The rod joins the piston of a 12 mm air cylinder to the plate that carries the tool. Datum: the piston's front face, with the plate on the plus side.

The piston has a 4.2 mm bore from 0 to -5.1 mm, then an M4 thread to -12.6 mm, closed at the end. Retracted, the front cover's outer face is at 53.9 mm, with a wiper lip reaching 54.0 mm. Behind it are a lip seal and a 6 mm lined bush. The plate's back is at 58.4 mm; a 6.1 mm pocket in it ends at 59.2 mm, and an M3 x 10 screw reaches 8 mm in from there. Both joints must be tightened without marking the running face.

Stroke is 40 mm. Stops pull with 450 N. The return must give 35 N net at 6 bar, with about 7 N lost to friction. The tool weighs 0.5 kg and acts up to 74 mm ahead of the bush.

Return thrust limits the diameter. A 6 mm rod leaves 85 mm² and 44 N net; 8 mm would leave only 31 N. Side load is mild: 4.9 N × 74 mm over 20.9 mm³ is 17 MPa.

It is turned from stainless 303, with flats milled and the running face ground to 5.97 mm for play in the bush.

The shoulder at zero takes the piston. The neck behind it is 11.5 mm long: a plain part that centres the piston, then M4 over 7.5 mm. Tightened to 1.6 N m it clamps with about 2000 N against the 450 N blow.

The front end stands at 59.2 mm. Flats of 4.9 mm run 4 mm back from it, to 55.2 mm. They stay 1.2 mm clear of the wiper even when retracted, and 3.2 mm of them is open to a thin 5 mm spanner. The M3 thread begins 2.5 mm deep, so the screw has length to stretch.

The part in FreeCAD (millimetres):

```python
"""Piston rod. The shoulder that the piston bears on lies on z = 0."""

import math
import FreeCAD as App
import Part
from FreeCAD import Vector

STROKE = 40
COVER_T = 10.5
BARREL_L = STROKE + 14
BODY_L = 2 * COVER_T + BARREL_L
PLAY = 0.03  # comes off each rod where it runs in a bush or slips through the piston
EDGE = 0.2  # broken edges
LEAD = 0.3  # lead-in of seats and rods
DRILL_POINT = 118
COARSE = {2.5: 0.45, 3: 0.5, 4: 0.7, 5: 0.8, 6: 1}  # ISO metric pitches
SPIGOT_L = 2.5
CUSHION_T = 3
CUSHION_SEAT_L = 2.1
YOKE_GAP = 4.5  # it closes with up to 85 N and can pinch a finger; the guard belongs to the machine
YOKE_PILOT_L = 0.8  # each rod stands in a shallow pocket
ROD_SCREW = dict(d=3, length=10, head_d=5.5, head_l=3, key=2.5, hole=3.4, relief=3.2, pocket_d=6, pocket_l=3.2)  # ISO 4762
ROD_D = 6
ROD_FLATS_AF, ROD_FLATS_L = 4.9, 4  # for a 5 mm spanner
NECK_D, NECK_L = 4.2, 11.5  # centres both piston halves
NECK_THREAD_D, NECK_THREAD_L = 4, 7.5  # M4 at its end
ROD_RELIEF_L = 2.5  # the threads begin this deep, so that the yoke's screws stretch and keep their preload
ROD_TAP_L, ROD_DRILL_L = 9, 11
PISTON_L = BARREL_L - STROKE - 2 * (SPIGOT_L - CUSHION_SEAT_L + CUSHION_T)
PISTON_AT = COVER_T + SPIGOT_L - CUSHION_SEAT_L + CUSHION_T  # its rear face
SHOULDER_AT = PISTON_AT + PISTON_L
YOKE_AT = BODY_L + YOKE_GAP
ROD_L = YOKE_AT + YOKE_PILOT_L - SHOULDER_AT


def half_section(points):
    """What a round piece is revolved from: (radius, z)."""
    corners = [Vector(x, 0, z) for x, z in points]
    return Part.Face(Part.makePolygon(corners + corners[:1]))


def tap_drill(d):
    return round(d - COARSE[d], 2)


def drilled(d, depth, thread=0, thread_depth=0, sink=0):
    """A blind hole down from z = 0 that ends in the drill's point, with its thread and countersink."""
    mouth = (thread or d) / 2
    points = [(0, 0), (mouth + sink, 0), (mouth, -sink)] if sink else [(0, 0), (mouth, 0)]
    if thread:
        points += [(mouth, -thread_depth), (d / 2, -thread_depth)]
    points += [(d / 2, -depth), (0, -depth - d / 2 / math.tan(math.radians(DRILL_POINT / 2)))]
    return half_section(points).revolve(Vector(0, 0, 0), Vector(0, 0, 1), 360)


def yoke_screw_hole(screw):
    """The relieved, tapped hole in a rod's end."""
    hole = drilled(tap_drill(screw["d"]), ROD_DRILL_L, screw["d"], ROD_TAP_L)
    return hole.fuse(drilled(screw["relief"], ROD_RELIEF_L, sink=EDGE / 2)).removeSplitter()


r, neck, end, tip = (ROD_D - PLAY) / 2, (NECK_D - PLAY) / 2, NECK_THREAD_D / 2, COARSE[NECK_THREAD_D] / 2
rod = half_section([(0, -NECK_L), (end - tip, -NECK_L), (end, tip - NECK_L), (end, NECK_THREAD_L - NECK_L), (neck, NECK_THREAD_L - NECK_L + LEAD), (neck, 0), (r, 0),
                    (r, ROD_L - 2 * LEAD), (r - LEAD, ROD_L), (0, ROD_L)]).revolve(Vector(0, 0, 0), Vector(0, 0, 1), 360)
for y in (ROD_FLATS_AF / 2, -ROD_FLATS_AF / 2 - ROD_D):
    rod = rod.cut(Part.makeBox(ROD_D, ROD_D, ROD_FLATS_L + 1, Vector(-ROD_D / 2, y, ROD_L - ROD_FLATS_L)))
rod = rod.cut(yoke_screw_hole(ROD_SCREW).translated(Vector(0, 0, ROD_L)))

result = rod.removeSplitter()
Part.show(result)
```
